Design the visible cover for the rear and sides of a round floor robot's top; 60,000 are needed a year. Measured from the robot's centre at floor level (y forward), it lies on a flat deck at z 67.8, inside a rim of radius 143.7 whose edge is at z 69.8, and must stay below z 75. It surrounds a centre panel with its top at z 70.9, whose outline has a rear arc of radius 125 ending at y −57.5, corners of radius 22, flanks from x ±64 at y −28 to x ±66.6 at y 22, and then arcs of radius 66 that sweep out to the rim; it sees only hands, dust and wiping. The rim is fixed only behind y 0. Forward of that it is the edge of a bumper, of radius 145.5 about a centre at y 3.5, and knocks push it up to 4 mm back and 2.2 mm sideways.

This is a cosmetic skin on a solid deck, so it can be thin. I mould it in ABS, face up, and paint it; adhesive tape on the flat underside holds it without visible screws.

The field is 1.5 mm thick, with its surface at z 69.3. Near the rim it rises to a ridge at z 71.5, then falls in a round shoulder to z 69.5 at radius 143.3, just below the rim's edge and 0.4 mm inside its fixed part. The gap to the bumper is 2.2 mm at the sides and grows to 4.2 mm at the panel's front ends; a sideways knock just uses up the 2.2 mm, so this edge must not stand further out. The ridge stiffens the thin sheet. A groove underneath follows it and keeps the wall there under 3 mm.

Toward the centre panel the surface climbs again over 14 mm and ends 0.6 mm above that panel, which hides its edge. The opening is 0.2 mm larger all round. This inner bank is solid and reaches 3.7 mm, so sink marks are the thing to watch in the first mouldings.

CAD program (build123d, mm):

```python
"""U panel."""

import math
from build123d import *

WALL = 2
DRAFT = 0.6
HEIGHT = 71.5
SEAM_R, SEAM_Z = 143.5, 69.8
DECK = 67.8
RIDGE_R, FIELD_R, FIELD_Z = 133, 120, 69.3
BANK = 14  # slope between the grey field and the tongue
TONGUE_END, TONGUE_R, TONGUE_CORNER, TONGUE_SWEEP = -57.5, 125, 22, 66
TONGUE_HALF, TONGUE_FLARE, TONGUE_SIDE = 64, 3, 50


def polar(r, angle, centre=(0, 0)):
    return centre[0] + r * math.cos(math.radians(angle)), centre[1] + r * math.sin(math.radians(angle))


def polygon(points, r=0):
    area = sum(a[0] * b[1] - a[1] * b[0] for a, b in zip(points, [*points[1:], points[0]]))
    with BuildSketch() as s:
        Polygon(*(points if area > 0 else points[::-1]), align=None)
        if r:
            fillet(s.vertices(), r)
    return s.sketch


def prism(outline, z0, z1, angle=DRAFT, plane=Plane.XY):
    """The outline at z0, narrowing toward z1 by the draft angle."""
    base, solids = plane.offset(z0), []
    for face in outline.faces():
        solid = Solid.extrude(base * face, plane.z_dir * (z1 - z0))
        sides = [f for f in solid.faces() if abs(f.normal_at().dot(plane.z_dir)) < 0.5]
        solids.append(solid.draft(sides, base, angle if z1 > z0 else -angle) if angle else solid)
    return Part(solids)


def sink(outline, z0, z1, angle=DRAFT, plane=Plane.XY):
    add(prism(outline, z0, z1, angle, plane), mode=Mode.SUBTRACT)


def turned(*points):
    """A profile of (radius, z) revolved about z; its seam lies in front."""
    return Solid.revolve((Plane.YZ * polygon(points)).face(), 360, Axis.Z)


def tongue(grow=0):
    """The black centre panel before it is trimmed to the seam: a round end, two corners, flanks, and a sweep out to each side."""
    end = (0, TONGUE_END + TONGUE_R)
    turn = math.degrees(math.asin((TONGUE_HALF - TONGUE_CORNER) / (TONGUE_R - TONGUE_CORNER)))
    corner = polar(TONGUE_R - TONGUE_CORNER, turn - 90, end)
    flank = polar(TONGUE_SIDE, 90 - TONGUE_FLARE, polar(TONGUE_CORNER, -TONGUE_FLARE, corner))
    sweep = polar(TONGUE_SWEEP, -TONGUE_FLARE, flank)
    with BuildSketch() as s:
        with BuildLine():
            a = CenterArc(corner, TONGUE_CORNER + grow, turn - 90, 90 - turn - TONGUE_FLARE)
            b = CenterArc(sweep, TONGUE_SWEEP - grow, 180 - TONGUE_FLARE, -85)
            Line(a @ 1, b @ 0)
            Line(b @ 1, (160, 170))
            mirror(about=Plane.YZ)
            Line((160, 170), (-160, 170))
            CenterArc(end, TONGUE_R + grow, -90 - turn, 2 * turn)
        make_face()
    return s.sketch


def bank(z0, grow0, z1, grow1):
    """The tongue as a slope that widens downward."""
    return prism(tongue(grow0), z0, z1, math.degrees(math.atan((grow0 - grow1) / (z1 - z0))))


slope = (HEIGHT - FIELD_Z) / (RIDGE_R - FIELD_R)
with BuildPart() as field:
    add(turned((0, FIELD_Z), (FIELD_R, FIELD_Z), (FIELD_R + 3 / slope, FIELD_Z + 3), (0, FIELD_Z + 3)))
    add(bank(FIELD_Z, BANK, HEIGHT + 0.15, 0), mode=Mode.SUBTRACT)
with BuildPart() as panel:
    with BuildSketch(Plane.YZ):
        with BuildLine():
            shoulder = TangentArc((RIDGE_R + 1, HEIGHT), (SEAM_R - 0.2, SEAM_Z - 0.3), tangent=(1, 0))
            Polyline(shoulder @ 0, (0, HEIGHT), (0, DECK), (FIELD_R + 2, DECK), (RIDGE_R, HEIGHT - WALL), (SEAM_R - 3, DECK), (SEAM_R - 0.2, DECK), shoulder @ 1)
        make_face()
    revolve(axis=Axis.Z)
    add(field.part, mode=Mode.SUBTRACT)
    sink(tongue(0.2), HEIGHT + 0.5, DECK - 0.5)

result = panel.part
```
